Design the driven pulley for a robot vacuum's roller. The motor runs at 5,000 rpm with a 14-tooth pulley, and the roller should turn at about 1,300 rpm. Torque is 0.035 N·m, or 0.17 N·m stalled.

Heights are from the drive case's back face, in mm:
- Belt: 1.5 mm pitch, 4 wide, from 6.9 to 10.9. The motor's pulley guides its inner edge only.
- Main bearing: 10 × 19 × 5, from 1 to 6, in a boss that ends at 6.
- Small bearing in the cover: 3 × 7 × 3, from 12.5 to 15.5. The cover's inner face is at 12.5.
- Room round the pulley: 30 across, but 27.9 above height 11.1. Below the back face it may reach through an opening 11.2 across in the chassis's wall, but not into the roller's bay, which begins at −2.5.
- Roller: a 5.5 square peg, drafted to 5.3 at its tip, comes from below and ends at 2.0. It is pulled out by hand, and must be stopped from floating more than 0.5 toward the pulley.

We build 50,000 a year.

The speeds set the teeth: 14 × 5,000 ÷ 1,300 gives 54. The pulley is then 25.3 mm across.

The belt runs between the two bearings, so its pull doesn't tip the pulley. When stalled that pull is 0.17 N·m ÷ 12.9 mm = 13 N. A 10.04 mm journal presses into the main bearing up to a shoulder, and a 3.04 mm stub into the small one.

Acetal moulds fine teeth cleanly and wears well against the belt. A flange 26.8 mm across guides the belt's outer edge. The mould parts at this flange, and a recess behind the teeth keeps the walls even.

The peg's socket is 5.8 mm square at its mouth and tapers slightly, so a hand finds it easily. It leaves 1.2 mm of wall at the corners, and 0.8 mm at the chamfered mouth. A 2.4 mm pin stands in the middle and ends at 2.4, which gives the peg 0.4 mm of float.

The model, in build123d:

```python
"""Roller pulley. Its flange guides the belt's outer edge, and the motor pulley's the inner."""

import math
from build123d import *

DRAFT = 1
LEAST_DRAFT = 0.6
BAY_X0 = -82
PEG = 5.5
PEG_X = -86.5
PEG_STOP_D, PEG_FLOAT = 2.4, 0.4  # the pin in the pulley's socket, and its gap to the peg
BELT_PITCH = 1.5
BELT_W = 4
PITCH_LINE = 0.229
PULLEY_TEETH = (14, 54)
PULLEY_R = [n * BELT_PITCH / (2 * math.pi) - PITCH_LINE for n in PULLEY_TEETH]
DRIVE_X = -84.5
DRIVE_H = 12.5
BELT_Z = 6.9


def sin(degrees):
    return math.sin(math.radians(degrees))


def cos(degrees):
    return math.cos(math.radians(degrees))


def polar(r, degrees, x=0, y=0):
    return x + r * cos(degrees), y + r * sin(degrees)


def outline(*corners):
    """A polygon; a third number rounds that corner."""
    area = sum(a[0] * b[1] - a[1] * b[0] for a, b in zip(corners, corners[1:] + corners[:1]))
    face = Face(Wire.make_polygon([c[:2] for c in corners[::1 if area > 0 else -1]]))
    for x, y, r in (c for c in corners if len(c) == 3 and c[2]):
        face = face.fillet_2d(r, [face.vertices().sort_by_distance((x, y, 0))[0]])
    return face


def rect(x0, x1, y0, y1, r=0):
    return outline((x0, y0, r), (x1, y0, r), (x1, y1, r), (x0, y1, r))


def centred(w, h, r=0, at=(0, 0), turn=0):
    return Pos(*at) * Rot(0, 0, turn) * rect(-w / 2, w / 2, -h / 2, h / 2, r)


def disc(d, at=(0, 0)):
    return Face(Wire.make_circle(d / 2, Plane((*at, 0))))


def link(a, da, b, db):
    """Two circles and the band between their tangents."""
    turn = math.degrees(math.atan2(b[1] - a[1], b[0] - a[0]))
    open_ = math.degrees(math.acos((da - db) / 2 / math.dist(a, b)))
    p, q = ([polar(d / 2, turn + k, *c) for k in ks] for c, d, ks in ((a, da, (open_, 180, -open_)), (b, db, (-open_, 0, open_))))
    return Face(Wire([Edge.make_three_point_arc(*p), Edge.make_line(p[2], q[0]), Edge.make_three_point_arc(*q), Edge.make_line(q[2], p[0])]))


def faces_of(shapes):
    return [f for s in (shapes if isinstance(shapes, (list, tuple)) else [shapes]) for f in s.faces()]


def prisms(shapes, start, end, draft=DRAFT, plane=Plane.XY):
    """Outlines drawn at start and extruded to end, narrowing on the way by the draft."""
    solids = []
    for face in faces_of(shapes):
        solid = Solid.extrude(Pos(0, 0, start) * face, (0, 0, end - start))
        if draft:
            walls = [f for f in solid.faces() if abs(f.normal_at().Z) < 0.5]
            solid = solid.draft(walls, Plane((0, 0, start), z_dir=(0, 0, end - start)), draft)
        solids.append(plane.location * solid)
    return solids


def pad(*sizes, **more):
    add(prisms(*sizes, **more))


def pocket(*sizes, **more):
    add(prisms(*sizes, **more), mode=Mode.SUBTRACT)


def turned(*corners, at=(0, 0)):
    """A profile of (radius, z) revolved about an upright axis; its seam lies toward +y."""
    return Pos(*at) * Solid.revolve(Plane.YZ.location * outline(*corners), 360, Axis.Z)


def pulley_plan(k):
    """1.5GT grooves."""
    return (disc(2 * PULLEY_R[k]) - [link(polar(PULLEY_R[k] - 0.16, a), 0.84, polar(PULLEY_R[k] + 1, a), 1.05) for a in (360 * (n + 0.5) / PULLEY_TEETH[k] for n in range(PULLEY_TEETH[k]))]).face()


mouth, floor, top = DRIVE_X - BAY_X0 + 0.4, BELT_Z - 0.6, DRIVE_H - 0.5
with BuildPart() as pulley:
    pad(pulley_plan(1), BELT_Z - 0.5, top, 0)
    pad(disc(2 * PULLEY_R[1] + 1.5), BELT_Z + BELT_W + 0.2, top, 0)
    pocket(disc(2 * PULLEY_R[1] - 4.4) - disc(5), top, BELT_Z + 1.4, 0)
    add(turned((0, mouth), (4.7, mouth), (5.02, mouth + 0.5), (5.02, 6), (6.3, 6), (6.3, BELT_Z), (0, BELT_Z)))
    add(turned((0, top), (2.1, top), (2.1, DRIVE_H), (1.52, DRIVE_H), (1.52, DRIVE_H + 2.6), (1.2, DRIVE_H + 3), (0, DRIVE_H + 3)))
    pocket(centred(PEG + 0.3, PEG + 0.3, 0.6), mouth, floor, LEAST_DRAFT)
    pad(disc(PEG_STOP_D), floor, DRIVE_X - PEG_X + PEG_FLOAT)  # takes the roller's end thrust, and limits its float

result = pulley.part
```
